A desktop robot's bridge stands wider than its base, and a piece at each side must fill the 62 mm between the base's cross member and the column. Both neighbours offer faces 110 mm deep and 96 mm high; four M8 bolts run from column to cross member, 43 mm before and behind the centre and 36 mm above and below it. The column must come back to the same place after dismantling. Each joint carries 300 N downward, 35 N m twisting it fore and aft and 35 N m tipping it sideways, and a cable harness passes through the middle. Yearly need: 400.

This is a short hollow block under clamping load, so I saw it from a 110 × 96 mm extrusion in 6063. Its 6 mm walls leave the centre open for the harness, and each corner is a solid 24 mm square round its bolt. The four bolts pass through 9 mm holes.

Clearance holes cannot place the column again. At each end, two diagonally opposite bolt holes are therefore reamed for 12 mm dowel sleeves that surround the bolts. The solid corners leave 6 mm of metal round each sleeve.

The sleeves sit 56 mm from the centre, so the 35 N m twist puts 35,000 / (2 × 56) = 313 N on each. Sideways tipping adds 35,000 / (2 × 72) = 243 N to a bolt, little beside an M8's preload.

Each piece is sawn 1 mm over length, milled on both ends to 62 mm, drilled, reamed and deburred. The two end faces must be parallel within 0.05 mm, since they set the column upright. Sawn faces would not do: 0.1 mm over the 96 mm height leans the column by 1 mm in a metre.

CAD program (build123d, mm):

```python
"""Spacer. x runs along the bolts from one end face to the other, y to the back and z up; the centre of the faces lies at y = 585, z = 68."""

import math
from build123d import *

UP = (0, 0, 1)
LEFT = (-1, 0, 0)
RIGHT = (1, 0, 0)
BACK = (0, 1, 0)
BOTH = (-1, 1)
CUT = Mode.SUBTRACT


def about(middle, size):
    return middle - size / 2, middle + size / 2


def facing(point, way):
    """The place at a point whose z axis points that way."""
    return Location(Plane(point, z_dir=way))


BASE_HALF = 310
FLOOR_Z = (12, 20)
MEMBER_Y, MEMBER_Z, MEMBER_WALL, MEMBER_CORNER = (530, 640), (FLOOR_Z[1], 116), 6, 24
SPAN_HALF = 372
COLUMN_MID = sum(MEMBER_Y) / 2
CLEARANCE = {2: 2.4, 2.9: 3.4, 3: 3.4, 4: 4.5, 4.2: 4.8, 5: 5.5, 6: 6.6, 8: 9}
DOWEL_L = 16
BUSH_L = 12
BUSH_HOLE = 11.98
DRILL_POINT = 118
PORTS = [(COLUMN_MID + sy * 43, sum(MEMBER_Z) / 2 + sz * 36) for sy in BOTH for sz in BOTH]
SPACER_DOWELS = [facing((x, y, z), way) for x, way in ((0, LEFT), (SPAN_HALF - BASE_HALF, RIGHT)) for y, z in PORTS[::3]]


def section(points, axis="z", at=0):
    """A sketch through corners (u, v) or (u, v, radius), square to that axis."""
    with BuildSketch({"x": Plane.YZ.offset(at), "y": Plane.XZ.offset(-at), "z": Plane.XY.offset(at)}[axis]) as sketch:
        Polygon(*[p[:2] for p in points], align=None)
        for u, v, radius in [p for p in points if p[2:] and p[2]]:
            fillet(sketch.vertices().sort_by_distance((u, v, 0))[0], radius)
    return sketch.sketch


def prism(points, axis, span, mode=Mode.ADD):
    extrude(section(points, axis, span[0]), span[1] - span[0], dir={"x": RIGHT, "y": BACK, "z": UP}[axis], mode=mode)


def block(x, y, z, r=0, axis="z", mode=Mode.ADD):
    """A block between three pairs of faces; its edges along the axis have the radius r."""
    (u0, u1), (v0, v1), span = {"x": (y, z, x), "y": (x, z, y), "z": (x, y, z)}[axis]
    prism([(u0, v0, r), (u1, v0, r), (u1, v1, r), (u0, v1, r)], axis, sorted(span), mode)


def rounds(places, d, span, mode=Mode.ADD):
    """A cylinder at each place or point, along its z axis."""
    with Locations(*[(p if isinstance(p, Location) else Pos(p)) * Pos(0, 0, sum(span) / 2) for p in places]):
        Cylinder(d / 2, abs(span[1] - span[0]), mode=mode)


def bores(places, d, span):
    rounds(places, d, span, CUT)


def dowelled(dowels, d, length=DOWEL_L):
    """Blind reamed holes for dowels, on whichever side of the joint the piece lies."""
    bores(dowels, d, about(0, length + 1))
    bores(dowels, round(d - 0.2, 1), about(0, length + 2.2))


def sleeve_seats(sleeves, d):
    """Reamed seats for dowel sleeves round a bolt's hole, which end in the drill's point."""
    dowelled(sleeves, d, BUSH_L)
    r, floor = round(d - 0.2, 1) / 2, BUSH_L / 2 + 1.1
    point = r / math.tan(math.radians(DRILL_POINT / 2))
    with Locations(*[place * Rot(turn, 0, 0) * Pos(0, 0, floor + point / 2) for place in sleeves for turn in (0, 180)]):
        Cone(r, 0, point, mode=CUT)


def member_section(x):
    """The hollow extrusion of the cross member and the spacers, with a solid corner round each column bolt and its dowel sleeve."""
    (y0, y1), (z0, z1), w, c = MEMBER_Y, MEMBER_Z, MEMBER_WALL, MEMBER_CORNER
    block(x, MEMBER_Y, MEMBER_Z, 1, "x")
    prism([(y0 + c, z0 + w, 3), (y1 - c, z0 + w, 3), (y1 - c, z0 + c, 6), (y1 - w, z0 + c, 3), (y1 - w, z1 - c, 3), (y1 - c, z1 - c, 6),
           (y1 - c, z1 - w, 3), (y0 + c, z1 - w, 3), (y0 + c, z1 - c, 6), (y0 + w, z1 - c, 3), (y0 + w, z0 + c, 3), (y0 + c, z0 + c, 6)], "x", x, CUT)


with BuildPart() as p:
    member_section((0, SPAN_HALF - BASE_HALF))
    bores([facing((0, y, z), RIGHT) for y, z in PORTS], CLEARANCE[8], (0, SPAN_HALF - BASE_HALF))
    sleeve_seats(SPACER_DOWELS, BUSH_HOLE)

result = p.part
```
